- Holds a pinion's bearing housing and a motor in one belt-drive unit, and sets the pinion's mesh with a module 2 rack.
- Datum: pinion axis, at the seat face; y points to the motor and the rack.
- The seat has M10 threads at x ±77, y 156 and 184, and 12 mm pins at x 0, y 156 and 184.
- Bearing housing: 62 spigot, four M6 at ±28.
- Motor plate: four M8 supports at (±77, 84) and (±45, 204). The 19 mm motor shaft, at y 124, ends 13 above the seat and shifts 2 up or 7 down to fit the belt.
- Also carried: an M12 x 1 switch at (-78, -56), and stop blocks, each on two M10 screws, at x ±74, y -20 and 4.
- Guards: M5 screws at mid-thickness, into both side edges at y -85 and 130, and into the top edge at x ±25. The switch's 4 mm lead crosses the plate at y 209, and at x 75 or -75, depending on the side of the machine.
- Loads: 2340 N at the pinion; 5 kN on average on a stop block in a runaway, and up to twice that at the peak.
- 180 a year; dusty.

Mesh is the problem to solve: the unit must go in with its teeth clear of the rack and then close up finely.

A 12.2 wide slot over the two pins lets the plate slide only toward the rack and away from it. It allows a 6 mm drop, more than the 4.5 tooth depth. An M8 jack screw in the top edge bears on the upper pin and draws the pinion in. The M10 holes are 13 wide, which leaves 1.5 either way for the setting.

The plate is S235, 180 x 320 x 15, ground on both faces so that housing and motor stay parallel, then milled. At 15 thick it gives the M10 threads 1.5 diameters.

A runaway pulls 5 kN on average, about 180 from the bolts, or 0.9 kN·m. Four M10 screws at 45 kN and 0.15 friction, 78 out, hold about 2.1. At the peak the two pins in their slot back them up.

The motor shaft dips 2 into the plate, so a 32 hole covers its 28 mm path.

CAD program (FreeCAD, mm):

```python
"""Drive plate."""

import FreeCAD as App
import Part
from FreeCAD import Vector

DOWEL_D = 12
BELT_CENTRES = 124
DRIVE_W = 180
DRIVE_T = 15
HOUSING_D = 62
HOUSING_BOLT = 28
DRIVE_BOLT_X = 77
EAR_Y = -40
BELT_SLACK = 7
BELT_TAKE_UP = 2
DRIVE_BOLTS = [(s * DRIVE_BOLT_X, y) for s in (-1, 1) for y in (156, 184)]
GUIDE_PINS, MESH_DROP = [(0, 156), (0, 184)], 6
PILLARS = [(s * x, BELT_CENTRES + y) for x, y in ((DRIVE_BOLT_X, EAR_Y), (45, 80)) for s in (-1, 1)]
SWITCH_AT = (-78, -56)
DRIVE_Y = (-104, 216)
LEAD_NOTCH = (75, 209)
FRONT_GUARD_SCREWS = (-25, 25)
GUARD_SCREWS = (-85, 130)
PINION_Z = 766
BUFFER_Z = 758
STRIKER = (38.1, 47.625, 50.8)
STRIKER_SCREWS = (-12, 12)
Y_STRIKE = DRIVE_W / 2 + 3
Y_STRIKERS = [(s * (Y_STRIKE - STRIKER[0] / 2), BUFFER_Z - PINION_Z) for s in (-1, 1)]
THREADS = {3: (0.5, 2.5, 3.4, 6.5), 4: (0.7, 3.3, 4.5, 8), 5: (0.8, 4.2, 5.5, 10), 6: (1, 5, 6.6, 11), 8: (1.25, 6.8, 9, 15), 10: (1.5, 8.5, 11, 18), 16: (2, 14, 17.5, 26)}
FRONT = (0, -1, 0)
UP = (0, 0, 1)
SIDES = (1, -1)


def oblong(u0, u1, v0, v1, radius, height):
    """A block with rounded upright edges."""
    block = Part.makeBox(u1 - u0, v1 - v0, height, Vector(u0, v0, 0))
    return block.makeFillet(radius, [e for e in block.Edges if e.BoundBox.ZLength > height / 2])


def drill(part, d, points, way, depth):
    for p in points:
        part = part.cut(Part.makeCylinder(d / 2, depth, Vector(*p), Vector(*way)))
    return part


def tap(part, m, points, way, depth, blind=False):
    part = drill(part, m, points, way, depth)
    if blind:
        part = drill(part, THREADS[m][1], points, way, depth + 3 * THREADS[m][0])
    return part


def four(a, b=None):
    return [(i * a, j * (b or a)) for i in (-1, 1) for j in (-1, 1)]


def at_z(z, pairs):
    return [(x, y, z) for x, y in pairs]


def lead_in(part, d, z, size=0.5):
    """Chamfers the mouth of a bore."""
    mouth = [e for e in part.Edges if isinstance(e.Curve, Part.Circle) and abs(e.Curve.Radius - d / 2) < 0.01 and abs(e.Curve.Center.z - z) < 0.01]
    return part.makeChamfer(size, mouth)


def striker_bolts(strikers):
    return [(u, v + offset) for u, v in strikers for offset in STRIKER_SCREWS]


plate = oblong(-DRIVE_W / 2, DRIVE_W / 2, *DRIVE_Y, 3, DRIVE_T)
for x in (LEAD_NOTCH[0], -LEAD_NOTCH[0]):  # for the switch's lead
    plate = plate.cut(oblong(x - 5, x + 5, LEAD_NOTCH[1] - 5, DRIVE_Y[1] + 10, 4, DRIVE_T))
plate = tap(plate, 5, [(x, DRIVE_Y[1], DRIVE_T / 2) for x in FRONT_GUARD_SCREWS], FRONT, 10, blind=True)
plate = drill(plate, HOUSING_D, [(0, 0, 0)], UP, DRIVE_T)
plate = lead_in(plate, HOUSING_D, 0)
plate = drill(plate, 13, at_z(0, DRIVE_BOLTS), UP, DRIVE_T)  # oversize, to set the mesh

# the plate slides on two pins, and a jack screw on the upper one draws it into mesh
(_, low), (_, high) = GUIDE_PINS
r = (DOWEL_D + 0.2) / 2
y0, y1 = low - 1.5, high + MESH_DROP
slot = Part.Wire([
    Part.LineSegment(Vector(r, y0, 0), Vector(r, y1, 0)).toShape(),
    Part.Arc(Vector(r, y1, 0), Vector(0, y1 + r, 0), Vector(-r, y1, 0)).toShape(),
    Part.LineSegment(Vector(-r, y1, 0), Vector(-r, y0, 0)).toShape(),
    Part.Arc(Vector(-r, y0, 0), Vector(0, y0 - r, 0), Vector(r, y0, 0)).toShape(),
])
plate = plate.cut(Part.Face(slot).extrude(Vector(0, 0, DRIVE_T)))
plate = drill(plate, 32, [(0, BELT_CENTRES + (BELT_TAKE_UP - BELT_SLACK) / 2, 0)], UP, DRIVE_T)  # passes the end of the motor's shaft

plate = tap(plate, 8, [(0, DRIVE_Y[1], DRIVE_T / 2)], FRONT, DRIVE_Y[1] - high)
plate = tap(plate, 10, at_z(0, striker_bolts(Y_STRIKERS)), UP, DRIVE_T)
plate = tap(plate, 6, at_z(0, four(HOUSING_BOLT)), UP, DRIVE_T)
plate = tap(plate, 8, at_z(0, PILLARS), UP, DRIVE_T)
plate = tap(plate, 12, at_z(0, [SWITCH_AT]), UP, DRIVE_T)  # M12 x 1
for s in SIDES:
    plate = tap(plate, 5, [(s * DRIVE_W / 2, y, DRIVE_T / 2) for y in GUARD_SCREWS], (-s, 0, 0), 10, blind=True)

result = plate.removeSplitter()
Part.show(result)
```
